The leaning post at the head of a floodlight mast. It carries four rows of lamps, a lightning rod, a terminal box and the fitter's harness eye.

Lengths run up its axis from the foot.
- It leans 15° forward between two level plates, 2,380 mm apart in height.
- Under the upper plate, nuts on a 156 mm bolt circle leave 130 mm clear across.
- Four arms, tubes of 38 mm, enter its front at 422, 1,072, 1,722 and 2,372 mm.
- Two stub tubes of 60 mm enter one side at 882 and 1,117 mm. A 14 mm cable rises inside the post and leaves through the upper one.
- Harness: 6,000 N, level, 1,430 mm above the foot.
- Gust: 1,000 N on each arm.
- It is part of the lightning path: at least 50 mm² of steel.
- Outdoors; 60 a year.

One fall on the harness decides this post. It puts 6,000 x 1,430 = 8.6 kN m into the foot, against about 5.4 kN m from a gust on all four arms.

A round tube resists a pull from any side and gives the cable a sheltered way up. At 108 x 5 mm its section modulus is 39,800 mm³, so the foot sees 216 MPa before dead weight. At the lowest arm's opening the moment is smaller but so is the section: about 220 MPa if the arm itself carries nothing. Hence S355. The joints there are to be load-tested.

Cut level at 15°, the tube measures 112 mm across, which leaves the upper plate's nuts their room.

The tube is sawn to 2,464 mm along its axis, with parallel mitres, so that it leans while both plates lie level. Arms and stubs sit in milled openings with 0.4 mm of play, through one wall only. The opposite wall stays whole. Plates, arms and stubs are welded to the bare tube, and only then is the whole frame galvanised: welding on zinc gives off harmful fumes and burns the coating away.

The model, in FreeCAD:

```python
"""Spine. Both ends are cut level; arms and stubs are set into its wall."""

from math import cos, radians, tan

import FreeCAD as App
import Part
from FreeCAD import Vector

TOP_T = 20
LEAN = 15
ROWS, ROW_FIRST, ROW_PITCH = 4, 365, 650  # up the slope
ROW_SS = [ROW_FIRST + k * ROW_PITCH for k in range(ROWS)]
SPINE_D, SPINE_T, SPINE_BEHIND, SPINE_TOP = 108, 5, 290, 2400
ARM_D = 38
STUB_D = 60
BRANCH_PLAY = 0.4
LOWER_STUB_S, RISER_STUB_S = 825, 1060  # both carry the box; the riser enters above the terminals, clear of the leads
X, Y, Z = Vector(1, 0, 0), Vector(0, 1, 0), Vector(0, 0, 1)


def frame_s(z, behind=0):
    """How far up the slope a height above the foot plate's underside lies, on a line so far behind the plane of the bars that carry the lamps."""
    return z / cos(radians(LEAN)) - behind * tan(radians(LEAN))


SPINE_S = frame_s(TOP_T, SPINE_BEHIND)
SPINE_L = frame_s(SPINE_TOP, SPINE_BEHIND) - SPINE_S


def drill(shape, d, points, way, depth):
    return shape.cut([Part.makeCylinder(d / 2, depth, point, way) for point in points])


bottom = Vector(0, 0, -SPINE_D)
length = SPINE_L + 2 * SPINE_D
spine = Part.makeCylinder(SPINE_D / 2, length, bottom)
spine = spine.cut(Part.makeCylinder(SPINE_D / 2 - SPINE_T, length, bottom))
spine = spine.rotated(Vector(0, 0, 0), Z, 180)  # seams at the back, clear of the holes

# the level slab between the two end cuts
slab = Part.makeBox(2 * SPINE_L, 2 * SPINE_D, SPINE_L * cos(radians(LEAN)), Vector(-SPINE_L, -SPINE_D, 0))
spine = spine.common(slab.rotated(Vector(0, 0, 0), Y, -LEAN))

spine = drill(spine, ARM_D + BRANCH_PLAY, [Vector(0, 0, s - SPINE_S) for s in ROW_SS], X, SPINE_D)
spine = drill(spine, STUB_D + BRANCH_PLAY, [Vector(0, 0, s - SPINE_S) for s in (LOWER_STUB_S, RISER_STUB_S)], Y, SPINE_D)

result = spine
Part.show(result)
```
